This ring float carries an 18 kg moored pond buoy, of which a central pot displaces 5 kg; it must keep 15 kg in reserve, heel less than 10° under 7 N m, and still float with its skin pierced. Measured from its underside on the axis, the 218 mm pot passes through and hangs at +131 mm by a 250 mm square flange, its sides facing 45°, 135°, 225° and 315°, on four M10 bolts (304 mm circle, at 0° and every 90°).

Facing those sides are four solar panels, centred 200 mm out at +123 mm and sloping 6° outward, each with M5 screws at 262 × 86 mm and a 40 mm wide box 8 mm deep beneath, from 170 to 200 mm out. Below, a mooring bracket on four M8 bolts at 304 × 46 mm, the 304 mm along the line from 0° to 180°, passes on 200 N from 135 mm down. It meets sun, frost and concrete banks, and may be 700 mm across. Yearly need: 200.

Heel sets the width: a 600 mm waterplane rights the buoy with about 1 N m a degree, so 7 N m tilts it some 7°. The shell is rotomoulded HDPE, 5 mm thick, which takes knocks on concrete and needs only a modest tool for 200 a year. Foam poured through a 25 mm hole keeps a pierced float up; six 8 mm holes let the air out ahead of it.

The well is 224 mm wide below and opens by 1° a side for release. Four flat planes seat the panels, with R100 ridges between them. Under each panel a 60 mm trough, 25 mm below the level deck, clears the box and drains into the well. An 8 mm deep ring groove stiffens the underside.

Bolts go into stainless inserts, and the skin forms round their necks and hexagons. A side pull puts 200 × 135 / (2 × 46) = 293 N on an M8 insert, about 2 MPa on the plastic behind its hexagon.

CAD program (CadQuery, mm):

```python
"""Float."""

import math
import cadquery as cq

FLIP = cq.Location((0, 0, 0), (180, 0, 0))
DRAFT = 1
FLOAT_D = 600
FLOAT_H = 131
FLOAT_EDGE = 10
FLOAT_WALL, FLOAT_BLEND = 5, 6
WELL_D = 224  # at the underside
SEAT_START, SEAT_SLOPE, SEAT_ANGLES, RIDGE_BLEND = 126, 6, (45, 135, 225, 315), 100
TROUGH_W, TROUGH_END, TROUGH_DEPTH, TROUGH_CORNER, TROUGH_DRAFT = 60, 210, 25, 14, 3  # under the panels
BEAD_AT, BEAD_R, BEAD_DEPTH = 235, 20, 8  # stiffens the underside
LANDS = (170, 272)  # radii of the underside's flats on either side of the bead: the highest places while it is foamed
FILL_ANGLE = 90
FILL_D = 25
AIR_ANGLES = (30, 150, 270)
AIR_D = 8
INSERT_END, INSERT_CORNER, INSERT_FLANGE, INSERT_NECK = 2, 3, 2, 6  # its end is closed; its flange lies flush in the skin, and the neck ends under it
INSERTS = {5: (16, 8, 12, 15), 8: (24, 12, 17, 20), 10: (26, 15, 19, 24)}  # thread: flange, neck, hexagon body across flats, length; moulded in
PANEL_AT = 74
PANEL_SCREWS = (86, 262)
BOLT_CIRCLE = 304
EDGE_BREAK = 0.5
BRIDLE_BOLTS = (304, 46)


def tan(degrees):
    return math.tan(math.radians(degrees))


def polar(radius, degrees):
    return radius * math.cos(math.radians(degrees)), radius * math.sin(math.radians(degrees))


def corners(pitch, centre=(0, 0)):
    """The four points of a rectangular pattern."""
    return [(centre[0] + i * pitch[0] / 2, centre[1] + j * pitch[1] / 2) for i in (-1, 1) for j in (-1, 1)]


def turn(angle):
    return cq.Location((0, 0, 0), (0, 0, 1), angle)


def seat(angle):
    """The middle of a panel's seat on the float; x runs down the slope."""
    return turn(angle) * cq.Location((SEAT_START, 0, FLOAT_H), (0, 1, 0), SEAT_SLOPE) * cq.Location((PANEL_AT, 0, 0))


PANEL_INSERTS = [seat(a) * cq.Location((x, y, 0)) for a in SEAT_ANGLES for x, y in corners(PANEL_SCREWS)]
FLANGE_INSERTS = [cq.Location((*polar(BOLT_CIRCLE / 2, a), FLOAT_H)) for a in range(0, 360, 90)]
BRIDLE_INSERTS = [cq.Location((x, y, 0)) * FLIP for x, y in corners(BRIDLE_BOLTS)]
INSERT_PLACES = {5: PANEL_INSERTS, 8: BRIDLE_INSERTS, 10: FLANGE_INSERTS}
FILL_AT = polar(LANDS[0], FILL_ANGLE)
AIR_HOLES = [polar(radius, a) for radius in LANDS for a in AIR_ANGLES]


def copies(body, places):
    """The body at each of the places."""
    return cq.Compound.makeCompound([body.val().moved(place) for place in places])


def above(place):
    """A block that covers all of the float above a place's plane."""
    return cq.Workplane(cq.Plane(place)).rect(3 * FLOAT_D, 3 * FLOAT_D).extrude(FLOAT_D)


def trough(wall):
    """The hollow under a panel for its junction box and lead; it drains into the well."""
    outline = (
        cq.Sketch()
        .rect(TROUGH_END * 0.8 + 2 * wall, TROUGH_W + 2 * wall)
        .vertices()
        .fillet(TROUGH_CORNER + wall)
    )
    return (
        cq.Workplane("XY", origin=(TROUGH_END * 0.6, 0, FLOAT_H - TROUGH_DEPTH - wall))
        .placeSketch(outline)
        .extrude(2 * TROUGH_DEPTH, taper=-TROUGH_DRAFT)
        .faces("<Z")
        .edges()
        .fillet(FLOAT_BLEND + wall)
    )


def insert_room(thread, wall):
    """An insert, with the wall that builds up round it; its corners are round, so that they start no crack."""
    flange, neck, across, length = INSERTS[thread]
    body = (
        cq.Workplane("XY", origin=(0, 0, -length - wall))
        .polygon(6, (across + 2 * wall) / math.cos(math.radians(30)))
        .extrude(length - INSERT_NECK + 2 * wall)
        .edges("|Z")
        .fillet(INSERT_CORNER + wall)
        .faces("<Z")
        .edges()
        .fillet(INSERT_END + wall)
    )
    return (
        cq.Workplane("XY")
        .circle(flange / 2 + wall)
        .extrude(-(INSERT_FLANGE + wall))
        .faces("<Z")
        .edges()
        .fillet(EDGE_BREAK + wall)
        .union(cq.Workplane("XY").circle(neck / 2).extrude(-INSERT_NECK))
        .union(body)
    )


def float_hull(wall=0):
    """The float's outer shape; with a wall, the room inside it."""
    inner, outer, lean = WELL_D / 2 + wall, FLOAT_D / 2 - wall, FLOAT_H * tan(DRAFT)
    section = (
        cq.Sketch()
        .polygon([
            (inner, wall),
            (outer, wall),
            (outer - 2 * lean, wall + 2 * FLOAT_H),
            (inner + 2 * lean, wall + 2 * FLOAT_H),
            (inner, wall),
        ])
        .push([(BEAD_AT, BEAD_DEPTH - BEAD_R)])
        .circle(BEAD_R + wall, mode="s")
        .reset()
        .vertices("<Y")
        .fillet(FLOAT_EDGE - wall)
    )
    x, y = polar(1, SEAT_ANGLES[0])
    hull = (
        cq.Workplane(cq.Plane(origin=(0, 0, 0), xDir=(x, y, 0), normal=(y, -x, 0)))
        .placeSketch(section)
        .revolve(360, (0, 0, 0), (0, 1, 0))
    )
    for angle in SEAT_ANGLES:
        hull = hull.cut(above(seat(angle) * cq.Location((0, 0, -wall))))
    hull = (
        hull.edges()
        .filter(lambda e: e.geomType() == "LINE" and e.Length() > FLOAT_H and e.Center().z > FLOAT_H * 0.75)
        .fillet(RIDGE_BLEND - wall)
    )
    hull = hull.cut(above(cq.Location((0, 0, FLOAT_H - wall))))
    rim = [
        e
        for e in hull.edges().vals()
        if all(math.hypot(p.x, p.y) > outer - 2 * lean and p.z > FLOAT_H / 2 for p in (e.startPoint(), e.endPoint()))
    ]
    hull = hull.newObject(rim).fillet(FLOAT_EDGE - wall)
    hull = hull.cut(copies(trough(wall), [turn(a) for a in SEAT_ANGLES]))
    if not wall:
        hull = hull.newObject(sharp_edges(hull)).fillet(FLOAT_WALL)
    return hull


def float_body(wall=0):
    """The same, as it forms round the inserts."""
    body = float_hull(wall)
    for thread, places in INSERT_PLACES.items():
        body = body.cut(copies(insert_room(thread, wall), places))
    return body


def sharp_edges(body):
    """Edges whose faces meet at more than 30 degrees."""
    sharp = []
    for edge in body.edges().vals():
        faces = edge.ancestors(body.val(), "Face").Faces()
        if len(faces) == 2:
            middle = edge.positionAt(0.5)
            angle = faces[0].normalAt(middle).getAngle(faces[1].normalAt(middle))
            if math.degrees(angle) > 30:
                sharp.append(edge)
    return sharp


result = (
    float_body()
    .cut(float_body(FLOAT_WALL))
    .cut(cq.Workplane("XY").pushPoints([FILL_AT]).circle(FILL_D / 2).extrude(2 * FLOAT_WALL, both=True))
    .cut(cq.Workplane("XY").pushPoints(AIR_HOLES).circle(AIR_D / 2).extrude(2 * FLOAT_WALL, both=True))
)
```
